- The moving part of a latching relay: holds a magnet assembly and works the contact arm.
- Datum: pivot axis, z along it from mid-width.
- Magnet 13 x 3 x 10 mm between two steel plates, 19 x 10 x 1.21 mm. They must be held for good, with the outer 1.5 mm of each plate bare.
- Fixed poles, 1.5 mm thick, reach in to x = ±8 at y = 0. The assembly rocks 4.4 degrees each way between them.
- Bearings: 2 mm holes in two 1 mm walls, 13 mm apart.
- Contact arm at x = 15.5: 6 mm wide. When closed, its top is at y = 8.5 and the spring beneath it at y = 6.8. Push the spring with 4.1 N to close; pull the arm down 2 mm against 4.3 N to open.
- The arm is inserted along z.
- Arcs occur nearby.
- Yearly need: 200,000.

Moulding the body round magnet and plates holds all three without glue or clips. Glass-filled, flame-retardant PBT is stiff enough for the fork and safe near arcs.

With its draft, the skin is 0.8 to 0.9 mm over the plates and 0.85 to 0.95 mm at the magnet's ends. The plates stand out 2 mm at each end, where the mould grips them and the poles meet them.

Stub pivots of 1.8 mm run in the 2 mm holes. Shoulders 4 mm across leave 0.4 mm of end play.

An arm leads to two round prongs, 1.8 mm across. The lower touches the spring at y = 6.8. The upper leaves 0.5 mm above the contact arm, so the rocker's 2.5 mm there becomes 2 mm of pull. A web joins the prongs at one end only, and their free tips are chamfered to let the contact arm in. With 4.3 N acting 4.2 mm from its middle, the 1.5 x 1.6 mm web sees about 28 MPa in bending.

CAD program (FreeCAD, mm):

```python
"""Rocker. Drawn with the contacts closed."""

import FreeCAD as App
import Part
from FreeCAD import Vector
from math import acos, atan2, degrees, hypot, radians, tan

WALL = 1.5
DRAFT = 0.5
PLAY = 0.2
SLOPE = tan(radians(DRAFT))
RAIL_DEPTH = 5
FLOOR = RAIL_DEPTH + WALL
RELAY_W = 30
RELAY_H = 13
RELAY_WALL = 1
YOKE_T = 1.52
STEEL_W = 10
PLATE_T, PLATE_L, MAGNET_L, MAGNET_T, PIVOT_D = 1.21, 19, 13, 3, 2
BLADE_Z = 31
LEAF_T = 0.3
TAB_W = 6
SPRING_T = 0.18
SPRING_BEND = 9.5
SPRING_ANGLE = 6
FORK_X, PRONG_D, FORK_PLAY = 15.5, 1.8, 0.5
PIVOT_Z = FLOOR + RELAY_WALL + RELAY_W / 2
PACK_T = 3 * LEAF_T
BAR_TOP = BLADE_Z - PACK_T
FORK_Y = BAR_TOP - PIVOT_Z - SPRING_T - (FORK_X - SPRING_BEND) * tan(radians(SPRING_ANGLE)) - PRONG_D / 2
SWING = degrees(acos(YOKE_T / hypot(PLATE_L, MAGNET_T)) - atan2(PLATE_L, MAGNET_T))  # each way, until the plates meet the poles
ORIGIN = Vector(0, 0, 0)
UP = Vector(0, 0, 1)
HAIR = 0.001  # least inset, so that the arc in an inner corner never shrinks to a point


def inset(points, d, z):
    """A counterclockwise outline moved inward by d, with arcs around its inner corners."""
    pts = [Vector(x, y, z) for x, y in points]
    corners = []
    for before, p, after in zip(pts[-1:] + pts[:-1], pts, pts[1:] + pts[:1]):
        m = UP.cross(p - before).normalize()
        n = UP.cross(after - p).normalize()
        middle = (m + n).normalize()
        if m.cross(n).z > 0:
            corners.append([p + middle * (d / middle.dot(n))])
        else:
            corners.append([p + m * d, p + middle * d, p + n * d])
    edges = []
    for corner, following in zip(corners, corners[1:] + corners[:1]):
        if len(corner) == 3:
            edges.append(Part.Arc(*corner).toShape())
        edges.append(Part.makeLine(corner[-1], following[0]))
    return Part.Wire(edges)


def drafted(points, start, end):
    """Extrudes a level outline up, narrowing by the mould's draft."""
    return Part.makeLoft([inset(points, HAIR, start), inset(points, (end - start) * SLOPE, end)], True, True)


def rounded(w, l, r, z):
    """The outline of a rectangle with rounded corners."""
    x, y = w / 2 - r, l / 2 - r
    arcs = [
        Part.makeCircle(r, Vector(cx, cy, z), UP, a, a + 90)
        for cx, cy, a in ((x, y, 0), (-x, y, 90), (-x, -y, 180), (x, -y, 270))
    ]
    edges = []
    for arc, following in zip(arcs, arcs[1:] + arcs[:1]):
        edges += [arc, Part.makeLine(arc.Vertexes[-1].Point, following.Vertexes[0].Point)]
    return Part.Wire(edges)


def rib(x, y, w, l, start, end):
    """Moulded block, w x l at z = start, drafted toward z = end."""
    return drafted(
        [(x - w / 2, y - l / 2), (x + w / 2, y - l / 2), (x + w / 2, y + l / 2), (x - w / 2, y + l / 2)], start, end
    )


def boss(x, y, d, start, end):
    """Moulded boss, d across at z = start, drafted toward z = end."""
    length = end - start
    return Part.makeCone(d / 2, d / 2 - length * SLOPE, length, Vector(x, y, start))


def make_armature_plate():
    """A flat stamping with rounded corners."""
    plate = Part.makeBox(PLATE_L, PLATE_T, STEEL_W, Vector(-PLATE_L / 2, MAGNET_T / 2, -STEEL_W / 2))
    return plate.makeFillet(0.6, [e for e in plate.Edges if abs(e.Length - PLATE_T) < 1e-6])


def make_magnet():
    return Part.makeBox(MAGNET_L, MAGNET_T, STEEL_W, Vector(-MAGNET_L / 2, -MAGNET_T / 2, -STEEL_W / 2))


def armature():
    """The magnet between its two plates, as they lie in the rocker."""
    return [
        make_magnet().rotated(ORIGIN, UP, SWING),
        *[make_armature_plate().rotated(ORIGIN, UP, SWING + turn) for turn in (0, 180)],
    ]


def pivot(r, h):
    return Part.makeCylinder(r, h, Vector(0, 0, -h / 2))


low, push, pull = -STEEL_W / 2, FORK_Y, BLADE_Z - PIVOT_Z + FORK_PLAY + PRONG_D / 2
inserts = armature()

body_w, body_l, body_h = MAGNET_L + 1.9, MAGNET_T + 2 * PLATE_T + 1.8, STEEL_W + 1
shrink = body_h * SLOPE
foot = rounded(body_w, body_l, 0.5, low)
head = rounded(body_w - 2 * shrink, body_l - 2 * shrink, 0.5 - shrink, low + body_h)
body = Part.makeLoft([foot, head], True, True).rotated(ORIGIN, UP, SWING)
base = Part.Face(foot).extrude(Vector(0, 0, -1)).rotated(ORIGIN, UP, SWING)

# the arm
arm = drafted(
    [(0, 3.3), (6.9, 3.5), (7.8, 4.4), (FORK_X + 0.5, 4.4), (FORK_X + 0.5, push), (FORK_X - 3, 6.1), (2, 6.1)],
    low,
    TAB_W / 2,
)

prongs = []
prong_top = TAB_W / 2 + 1
for y in (push, pull):
    prong = boss(FORK_X, y, PRONG_D, low, prong_top)
    top_edges = [e for e in prong.Edges if e.BoundBox.ZMin > prong_top - 0.1]
    prongs.append(prong.makeChamfer(0.5, top_edges))  # leads the blade in

web = rib(FORK_X, (push + pull) / 2, PRONG_D - 0.3, pull - push, low, -TAB_W / 2 - 0.4)
shoulder = pivot(PIVOT_D, RELAY_H - 2 * PLAY)
pin = pivot((PIVOT_D - PLAY) / 2, RELAY_H + 2 * RELAY_WALL - PLAY)

rocker = body.multiFuse([base, arm, *prongs, web, shoulder, pin]).removeSplitter()
for steel in inserts:
    rocker = rocker.cut(steel)

result = rocker.removeSplitter()
Part.show(result)
```
